A small housing with a laser range finder is screwed to the end wall of a robot's box. This part seals the joint. The datum is the centre of the housing's back, y along its length.

- Housing back: 58 long and 24 wide, tapering beyond y = ±17.5 to rounded ends about 10 wide.
- The housing stands 1.3 off the wall on metal pads, 5.5 across, round its screws at y = ±23.
- The range finder, 17.7 × 34.7, lies loose in the housing with its back flush with the housing's. It must not rattle.
- Its lead passes into the wall through a 6 mm hole at y = 10.
- Outdoors on a vibrating line, -10 to +60 °C, IP65.
- 300 a year.

The gap is fixed at 1.3 mm, so I choose the free thickness for the squeeze: 2 mm of closed-cell silicone sponge closes by 35%. It stays soft in the cold, and its closed cells do not soak up water.

A plain ring would seal, but the range finder would still be loose. I leave the middle whole, so the same sheet presses the module into its housing and no clip or screw is needed. Only a 6 mm hole for the lead is cut in it.

The outline follows the housing. The two screw holes are 5.8, which is 0.3 over the metal pads, so the pads reach the wall and no sponge is trapped under them. The part is flat with small holes, so it is laser-cut from sheet and needs no tool.

The model, in FreeCAD:

```python
"""Finder gasket."""

import math

import FreeCAD as App
import Part
from FreeCAD import Vector

GASKET_T = 2
GASKET_STOP = {3: 5.5, 4: 7}
MAST_WAY = 6
POD_L = 58
FINDER_W = 24
FINDER_TIP = 7
FINDER_SCREW = 23
FINDER_ROOM, FINDER_LEAD = (18, 35, 17), 10
UP = Vector(0, 0, 1)
SIDES = (1, -1)


def outline(points):
    """A polygon through (x, y, corner radius)."""
    corners = []
    for i, (x, y, radius) in enumerate(points):
        corner = Vector(x, y, 0)
        before = (Vector(*points[i - 1][:2], 0) - corner).normalize()
        after = (Vector(*points[(i + 1) % len(points)][:2], 0) - corner).normalize()
        half = before.getAngle(after) / 2
        reach = radius / math.tan(half)
        inward = (before + after).normalize()
        middle = corner + inward * (radius / math.sin(half) - radius)
        corners.append((corner + before * reach, middle, corner + after * reach))
    edges = []
    for i, (start, middle, end) in enumerate(corners):
        edges.append(Part.LineSegment(corners[i - 1][2], start).toShape())
        edges.append(Part.Arc(start, middle, end).toShape())
    return Part.Face(Part.Wire(edges))


def mirrored(points):
    """The right half of an outline, from the bottom up, completed by its left half."""
    return points + [(-p[0], *p[1:]) for p in reversed(points)]


def pierced(flat, *groups):
    """An outline less groups of (diameter, places)."""
    for d, spots in groups:
        for x, y in spots:
            circle = Part.makeCircle(d / 2, Vector(x, y, 0))
            flat = flat.cut(Part.Face(Part.Wire(circle)))
    return flat.Faces[0]


def round_stops(m, spots):
    """A gasket's holes for the metal pads round the housing's screws."""
    return GASKET_STOP[m] + 0.3, spots


FINDER_SPOTS = [(0, s * FINDER_SCREW) for s in SIDES]


def finder_outline():
    shoulder = FINDER_ROOM[1] / 2
    return outline(mirrored([(FINDER_TIP - 2, -POD_L / 2, 5), (FINDER_W / 2, -shoulder, 12), (FINDER_W / 2, shoulder, 12), (FINDER_TIP - 2, POD_L / 2, 5)]))


def finder_gasket_blank():
    """It also presses the range finder into its pod."""
    return pierced(finder_outline(), round_stops(3, FINDER_SPOTS), (MAST_WAY, [(0, FINDER_LEAD)]))


flat = finder_gasket_blank()
thickness = GASKET_T

result = flat.extrude(UP * thickness)
Part.show(result)
```
